The nose of our spraying drone has an opening for a camera that looks forward and down. Close it with something the camera can see through and spray can't pass.

The opening is in a flat, sloping wall of moulded ASA, 3 mm thick. Measured on the wall's inner face it is about 47 mm wide and 48 mm high along the slope. Round it the inner face is flat for 58 mm up the slope, from about 3 mm below the opening to about 7 mm above it, and for more than 100 mm across. The lens is 26 mm across, square to the wall, and stands about 12 mm behind that inner face. Its axis meets the wall about 16 mm down the slope from the opening's middle. The camera hangs right under a deck, in one housing with a LiDAR that looks down through the shell's floor. The outside has to stay free of anything that stands proud. Loads are only wind, a hose jet and wiping. One per aircraft, 300 a year.

A flat wall takes a flat pane, and glued from inside it leaves nothing proud. Acrylic, here tinted dark, still lets the camera see, stands sunlight and cuts by laser with clean edges, so 300 a year need no tool. It scratches more easily than glass, and the recess of the wall protects it a little.

The pane is 58 × 54 mm. Centred, it overlaps the opening by 5.5 mm at the sides and by 3 mm above and below. Its lower edge then lies just where the flat ends, about 3 mm below the opening, and more height would bring it into the rounding there. That makes the upper and lower edges the narrow part of the glue joint, so the pane has to be placed with care.

At 1.5 mm thick it stays more than 10 mm clear of the lens. Corners of 5 mm radius have no sharp points to crack from.

No pane gives this camera a free view where it sits now. The lens reaches 16 + 13 = 29 mm below the opening's middle and the opening only 24 mm, so at least the lowest 5 mm of the lens lies behind the wall. The camera can't move up to the opening: 16 mm up the slope is 12 mm forward and 11 mm up, and its housing already touches the deck. Forward alone it would need 22 mm, which brings the lens 15 mm nearer to a wall that is only 12 mm away. So the shell's designer is asked to run the flat 16 mm further down the slope and to move the opening down 16 mm with it. The opening's middle then lies on the lens's axis, and on the inner face the opening reaches 24 − 13 = 11 mm past the lens above and below. The shell's floor, which bends off this wall by 31°, then lies 16 × sin 31° = 8 mm lower. The LiDAR's opening in it is to grow by 8 mm at each edge, which keeps a view of up to 45° off its axis, and the LiDAR's pane grows with it. The camera's pane moves with its opening and suits it at 58 × 54 mm, since the flat still ends 3 mm below the opening. Without this change to the shell, the wall goes on hiding part of the camera's view.

The model, in FreeCAD:

```python
"""Camera pane."""

import FreeCAD as App
import Part
from FreeCAD import Vector

PANE_T = 1.5

width, height = 58, 54

pane = Part.makeBox(width, height, PANE_T, Vector(-width / 2, -height / 2, 0))
corners = [e for e in pane.Edges if e.BoundBox.ZLength > PANE_T / 2]

result = pane.makeFillet(5, corners)
Part.show(result)
```
